- The single arm of a five-axis router head. It hangs from a shoulder and carries the tilting spindle.
- Datum: tilt axis x = y = 0; z = 0 is the face toward the spindle, y up.
- Shoulder: face at z = 0, 176 wide, y = 299 to 403. M8 threads at x = ±78, y = 319 and 387; 6 mm dowels at x = ±78, y = 353.
- Tilt reducer: 115 mm body entering from z = 0, twelve M5 screws on 132 mm. Its belt runs at z = 42.5.
- Motor: 60 mm flange at x = 27, y = 341; its case reaches back into the shoulder. Its plate sits at z = 30 on three M6 screws.
- Stop block: M8 threads at x = 0, y = 85 and 103. Home switch M8 x 1 at x = -58, y = 66; its 5 mm lead comes from the shoulder at x = -61, y = 365.
- A bolted cover closes the belt's side.
- 300 N at the cutter, 255 mm from the axis. Carbon dust. 25 a year.

Reducer, motor and belt all need to be true to one another, so the arm is a single tray milled from 6061 aluminium in two clampings, one for each face. It is 176 mm wide like the shoulder, 85 mm deep and rounded about the tilt axis.

The floor is 30 mm thick. It holds the reducer in a 115.12 mm bore and takes the reducer's M5 and the stop block's M8 threads blind, so no dust gets through them. The home switch's M8 x 1 and the motor plate's M6 threads go right through, and are filled by the switch and the screws. The 19 mm side walls house the belt and carry the long M8 screws to the shoulder.

At the shoulder's lower edge the cutter's force bends the arm with 300 x 554 = 166 N m, which is under 3 MPa. Stiffness and room set the sizes, not strength.

One dowel has a round hole and the other a slot, so both fit without forcing. An opening in the floor lets the motor's case through, with play for tightening the belt.

The part in CadQuery (millimetres):

```python
"""Head arm. Origin: on the B axis, in the face toward the spindle; z points outward, y up."""

import math
import cadquery as cq

SIDES = (-1, 1)
PITCH = {3: 0.5, 4: 0.7, 5: 0.8, 6: 1, 8: 1.25, 10: 1.5, 12: 1.75, 14: 2, 24: 3}
CORE = {3: 2.5, 4: 3.3, 5: 4.2, 6: 5, 8: 6.8, 10: 8.5, 12: 10.2, 14: 12, 24: 21}
CLEAR = {3: 3.2, 4: 4.5, 5: 5.5, 6: 6.6, 8: 9, 10: 11, 12: 13.5}
SUNK = {4: 8.5, 5: 9.5, 6: 11, 8: 14.5, 10: 17.5, 12: 20}
BELT_PITCH = 5
B_TEETH = (40, 22)
B_BELT = 168
SERVO_60 = (60, 7, 116, 50, 70, 5, 14, 30, 5)
REDUCER_32 = (147, 11, 132, 5, 115, 32.5, 25, 97, 72, 36, 44, 54, 45, 39.5)
SLIP = 0.12  # a milled register is this much wider than its bought spigot
HEAD_W = 176
HEAD_WALL = 20
B_DROP = 403
ARM_T = 85
ARM_FLOOR = 30
HEAD_RIM = (HEAD_W - HEAD_WALL) / 2
ARM_BOLT_DROPS, ARM_DOWEL_DROP, DOWEL_SLOT = (16, 84), 50, (8, 6.02, 12)
ARM_COVER_SCREWS = [(s * HEAD_RIM, y) for s in SIDES for y in (50, 165, 280)] + [(0, -HEAD_RIM), (0, B_DROP - 7)]
B_LEAN = 4.5  # degrees; the motor lies to one side, beside the cables that come down through the shoulder
B_HOME_AT = (-58, 66)
B_WIRE_AT = (-61, 38)
B_STOP_Y = 82
B_STOP_SCREWS = ((0, 3), (0, 21))


def belt_centres(teeth, belt):
    """The distance between two pulleys that a belt of so many teeth gives."""
    r1, r2 = (n * BELT_PITCH / (2 * math.pi) for n in teeth)
    free = (belt - sum(teeth) / 2) * BELT_PITCH / 4
    return free + math.sqrt(free**2 - (r1 - r2) ** 2 / 2)


B_CENTRES = belt_centres(B_TEETH, B_BELT)


def polar(radius, angle):
    return radius * math.cos(math.radians(angle)), radius * math.sin(math.radians(angle))


def ring(pcd, count, start=0):
    return [polar(pcd / 2, start + k * 360 / count) for k in range(count)]


def tap(body, d, depth, spots, way=1):
    """Blind threads, drilled three pitches deeper; way is 1 to drill up, -1 to drill down."""
    return (
        body.pushPoints(spots)
        .circle(d / 2)
        .cutBlind(way * depth)
        .pushPoints(spots)
        .circle(CORE[d] / 2)
        .cutBlind(way * (depth + 3 * PITCH[d]))
    )


def arm_plan(workplane, width, top, corner):
    """Round about the B axis, and straight up along y."""
    r = width / 2
    return (
        workplane.moveTo(-r, 0)
        .threePointArc((0, -r), (r, 0))
        .lineTo(r, top - corner)
        .tangentArcPoint((r - corner, top), relative=False)
        .lineTo(-r + corner, top)
        .tangentArcPoint((-r, top - corner), relative=False)
        .close()
    )


BOTTOM = cq.Workplane("XY")
TOP = cq.Workplane("XY", origin=(0, 0, ARM_T))
B_MOTOR = cq.Plane(
    origin=(*polar(B_CENTRES, 90 - B_LEAN), ARM_FLOOR),
    xDir=(*polar(1, 90 - B_LEAN), 0),
    normal=(0, 0, 1),
)  # in the arm's coordinates
B_PLATE_SLOTS = ((-62, 0), (-62, 70), (0, 70))

arm = arm_plan(cq.Workplane("XY"), HEAD_W, B_DROP, 8).extrude(ARM_T)
pocket = arm_plan(
    cq.Workplane("XY", origin=(0, 0, ARM_FLOOR)), HEAD_W - 2 * HEAD_WALL + 2, B_DROP - 14, 12
).extrude(ARM_T - ARM_FLOOR)
# the motor and its plug pass here
motor_opening = (
    cq.Workplane(B_MOTOR)
    .center(0, 8.5)
    .rect(SERVO_60[0] + 8, SERVO_60[0] + 21)
    .extrude(-ARM_FLOOR)
    .edges("|Z")
    .fillet(8.5)
)
arm = arm.cut(pocket).cut(motor_opening)

# a bore that locates the reducer, with its lead-in
arm = (
    arm.copyWorkplane(BOTTOM)
    .pushPoints([(0, 0)])
    .circle((REDUCER_32[4] + SLIP) / 2)
    .cutBlind(ARM_FLOOR)
    .edges(cq.selectors.NearestToPointSelector((0, 0, 0)))
    .chamfer(0.5)
)

arm = arm.copyWorkplane(BOTTOM)
arm = tap(arm, 5, 11, ring(REDUCER_32[2], 12, 15))
arm = tap(arm, 8, 17, [(x, B_STOP_Y + y) for x, y in B_STOP_SCREWS])
arm = (
    arm.pushPoints([B_HOME_AT])
    .circle(8 / 2)  # M8 x 1
    .cutBlind(ARM_FLOOR)
    .pushPoints([(B_WIRE_AT[0], B_DROP - B_WIRE_AT[1])])
    .circle(9 / 2)
    .cutBlind(ARM_FLOOR)
    # one dowel in a reamed hole, the other in a slot
    .pushPoints([(-HEAD_RIM, B_DROP - ARM_DOWEL_DROP)])
    .circle(DOWEL_SLOT[1] / 2)
    .cutBlind(14)
    .pushPoints([(HEAD_RIM, B_DROP - ARM_DOWEL_DROP)])
    .slot2D(*DOWEL_SLOT[:2])
    .cutBlind(DOWEL_SLOT[2])
)

arm = (
    arm.copyWorkplane(TOP)
    .pushPoints([(s * HEAD_RIM, B_DROP - y) for s in SIDES for y in ARM_BOLT_DROPS])
    .cboreHole(CLEAR[8], SUNK[8], 9)
)
arm = tap(arm, 5, 11, ARM_COVER_SCREWS, -1)
arm = arm.copyWorkplane(cq.Workplane(B_MOTOR)).pushPoints(B_PLATE_SLOTS).hole(6, ARM_FLOOR)

result = arm
```
